Below the nose of a small electric shuttle, a cover is wanted that hides the steel front wall, 1,000 mm wide, just above a rubber-covered step. Heights are from the step, depths forward from the wall. The nose's underside is 178 mm up. Steel brackets on the wall offer faces for fixing at 111 mm height, 300 and 429 mm to each side of the centre; these faces stand 75 and 62 mm forward and slope back evenly toward the sides. A horn sits behind, 220 mm to the right and 46 mm up, and has to be heard. Shoes kick the cover with perhaps 200 N. Sun heats it 40 °C above workshop temperature, and its colour should need no paint. 200 a year.

At 200 a year a vacuum-formed shell is the cheapest way to a coloured panel just over a metre wide. ASA keeps its colour outdoors, and a 3 mm wall gives under a kick and springs back.

The front is two flat facets that slope back by 1 in 10 from the centre, so they lie directly on the brackets. The sides turn back to the wall and open slightly toward it, which lets the shell off its mould. Above the flare they meet the wall 501 mm from the centre, 1 mm beyond its edge; at 493 mm they would leave 7 mm of steel showing at each side. The lower edge flares forward, and the curve stiffens it where shoes hit. It is trimmed to 175 mm high, with a small gap at step and nose.

Six slots of 50 x 10 mm on the right, two in each of three rows, let out the horn's sound through 29 cm². They are routed after forming, with 50 mm of solid wall between the two in a row and bars 20 mm high between the rows. Slots of 150 mm with 10 mm bars would be too weak: a toe that catches one bar with 200 N would bow it by about 10 mm and load it to about 80 MPa, and ASA yields at about 45. On the short bars a toe 80 mm wide leaves at most 125 N on one, which makes 17 MPa. Even all 200 N at the middle of a bar makes 200 x 50 / 8 = 1,250 N mm on 30 mm³, or 42 MPa; a bar of 10 mm would reach 83.

Four 6.5 mm holes take 4.8 mm screws. In the sun the plastic outgrows the steel by about 1.4 mm at the outer screws. The holes give 0.85 mm, and the facets bow slightly for the rest.

CAD program (build123d, mm):

```python
"""Apron. x runs from the centre to the vehicle's left, y rearward with the wall at 150, z up with the step at 234."""

import math
from build123d import *

X, Y, Z = Vector(1, 0, 0), Vector(0, 1, 0), Vector(0, 0, 1)
CUT, KEEP = Mode.SUBTRACT, Mode.INTERSECT
SIDES = (1, -1)  # left, right
GAP = 0.1  # between the sides' rear edges and the wall
FIREWALL_Y = 150
WALL = 3
SKIN_FOOT = 235
APRON_SCREW_X, APRON_SCREW_Z, APRON_SLOPE = (300, 429), 345, 0.1
VENTS = (256, 286, 316)  # rows, with bars of 20 between them that bear a kick
VENT_X = -290
VENT_SIZE = (50, 10)
APRON_ROWS = [(215, -52), (245, -16), (280, 0), (310, 0), (380, 0), (420, 0), (460, 0)]  # z, flare


def sin(degrees):
    return math.sin(math.radians(degrees))


def tan(degrees):
    return math.tan(math.radians(degrees))


def path(points, radii, closed=False):
    """Straight lines through the points, each corner rounded to its radius."""
    points, marks, edges = [Vector(p) for p in points], [], []
    for k, (p, r) in enumerate(zip(points, radii)):
        if r:
            a, b = (points[k - 1] - p).normalized(), (points[(k + 1) % len(points)] - p).normalized()
            half = a.get_angle(b) / 2
            marks.append((p + a * (r / tan(half)), p + (a + b).normalized() * (r / sin(half) - r), p + b * (r / tan(half))))
        else:
            marks.append((p,))
    for k, mark in enumerate(marks):
        if len(mark) == 3:
            edges.append(Edge.make_three_point_arc(*mark))
        ahead = marks[(k + 1) % len(marks)][0]
        if (closed or k < len(marks) - 1) and (ahead - mark[-1]).length > 1e-6:
            edges.append(Edge.make_line(mark[-1], ahead))
    return Wire(edges)


def outline(points):
    """A sketch through corners (u, v) or (u, v, radius)."""
    face = Face(path([p[:2] for p in points], [p[2] if len(p) > 2 else 0 for p in points], closed=True))
    return face if face.normal_at().Z > 0 else -face


def oblong(u0, u1, v0, v1, r=0):
    return outline([(u0, v0, r), (u1, v0, r), (u1, v1, r), (u0, v1, r)])


def prism(sketch, axis, start, end, mode=Mode.ADD):
    """Extrudes a sketch in (y, z) along X, in (x, z) along Y or in (x, y) along Z."""
    plane = {"X": Plane.YZ.offset(start), "Y": Plane.XZ.offset(-start), "Z": Plane.XY.offset(start)}[axis]
    extrude(plane * sketch, amount=end - start, dir={"X": X, "Y": Y, "Z": Z}[axis], mode=mode)


def block(x0, x1, y0, y1, z0, z1, r=0, mode=Mode.ADD):
    """A box between limits, all edges rounded to r."""
    box = Solid.make_box(x1 - x0, y1 - y0, z1 - z0, Plane((x0, y0, z0)))
    add(box.fillet(r, box.edges()) if r else box, mode=mode)


def rods(starts, way, d, length, mode=Mode.ADD):
    add([Solid.make_cylinder(d / 2, length, Plane(origin=p, z_dir=way)) for p in starts], mode=mode)


def holes(starts, way, d, depth):
    rods(starts, way, d, depth, CUT)


def spans(points):
    p = [points[0] * 2 - points[1], *points, points[-1] * 2 - points[-2]]
    return [[(a + b * 4 + c) / 6, (b * 2 + c) / 3, (b + c * 2) / 3, (b + c * 4 + d) / 6] for a, b, c, d in zip(p, p[1:], p[2:], p[3:])]


def surface(cage, outward, symmetric=False):
    """The smooth cubic surface that a cage of control points gives, facing outward. symmetric: the rows are halves, from x = 0."""
    rows = [[Vector(p) for p in row] for row in cage]
    if symmetric:
        rows = [[Vector(-p.X, p.Y, p.Z) for p in row[:0:-1]] + row for row in rows]
    for order in (rows, rows[::-1]):
        skin = Shell([Face.make_bezier_surface(list(patch)) for strip in zip(*map(spans, order)) for patch in zip(*(spans(list(c)) for c in zip(*strip)))])
        if sum(f.normal_at(0.5, 0.5).dot(outward) for f in skin.faces()) > 0:
            return skin


def sheet_over(skin, wall=WALL):
    add(Solid.thicken(skin, wall), clean=False)


def apron_y(x):
    """The apron's inner face, on its two flat facets."""
    return 45 + APRON_SLOPE * abs(x)


def apron_skin():
    cage = [[(0, apron_y(110) + flare * 0.7, z), *((x, apron_y(x) + flare * 0.7, z) for x in (120, 200, 280, 360, 440, 470)),
             (492 - flare * 0.4, apron_y(492) + flare * 0.6, z), (497 - flare * 0.5, 135, z), (501 - flare * 0.5, 190, z)] for z, flare in APRON_ROWS]  # the sides cover the wall's edges, at 500
    return surface(cage, -Y, symmetric=True)


def vent_slots():
    """Two to a row, with a slot's length of wall between them."""
    length, height = VENT_SIZE
    return [oblong(x - length / 2, x + length / 2, z - height / 2, z + height / 2, height / 2) for x in (VENT_X - length, VENT_X + length) for z in VENTS]


def apron_seats(proud):
    """Where the apron's screws stand, proud of its inner face."""
    seats = [((side * x, apron_y(x), APRON_SCREW_Z), Vector(side * APRON_SLOPE, -1, 0).normalized()) for x in APRON_SCREW_X for side in SIDES]
    return [Plane(origin=Vector(p) + way * proud, z_dir=way) for p, way in seats]


with BuildPart() as part:
    sheet_over(apron_skin())
    block(-700, 700, 0, FIREWALL_Y - GAP, SKIN_FOOT, 410, mode=KEEP)
    for slot in vent_slots():
        prism(slot, "Y", 0, FIREWALL_Y, CUT)
    for seat in apron_seats(5):
        holes([seat.origin], -seat.z_dir, 6.5, 8)

result = part.part
```
